Rain must not get in where live bars leave the side of an outdoor terminal box through an opening 350 mm high and 86 mm wide. This seal lies between the painted wall and either a cap with a 436 x 116 mm flange or the same seal on a neighbouring box; three steel spacers, 12 mm across, hold it to 4.5 mm thick, and measured from the opening's middle (up, across) they sit at (205, 42), (205, -42) and (-205, 0). It must stay on its wall, and keep the spacers, while caps are changed; each box has two, so 6,000 are needed a year.

The spacers fix the squeezed thickness, so the free thickness sets the pressure. I choose 7 mm sponge, squeezed by 2.5 mm or 36%, which lets it follow painted sheet that isn't quite flat. An adhesive face holds it to the wall.

The outline is that of the flange, 436 x 116 mm. The opening is 382 x 90 mm, a little larger than the wall's, so no sponge hangs into it. This leaves strips 13 mm wide along the sides and 27 mm at the ends, where the spacers sit. Their holes are 11.5 mm, half a millimetre tight, so the spacers stay in when the cap comes off. The narrowest web is just over 7 mm, no less than the thickness, so a steel-rule die cuts it cleanly in one stroke.

The part in CadQuery (millimetres):

```python
"""Gasket."""

import cadquery as cq

WINDOW_R = 5
FLANGE, FLANGE_R = (436, 116), 3
GASKET_T, GASKET_OPENING, GASKET_HOLE = 7, (382, 90), 11.5  # self-adhesive, so it stays on its wall
GANG = [(205, -42), (205, 42), (-205, 0)]  # spacers: up and across from the middle of the wall's opening

opening = cq.Workplane("XY").rect(*GASKET_OPENING).extrude(GASKET_T).edges("|Z").fillet(WINDOW_R)

gasket = (
    cq.Workplane("XY")
    .rect(*FLANGE)
    .extrude(GASKET_T)
    .edges("|Z")
    .fillet(FLANGE_R)
    .cut(opening)
    .cut(cq.Workplane("XY").pushPoints(GANG).circle(GASKET_HOLE / 2).extrude(GASKET_T))
)

result = gasket
```
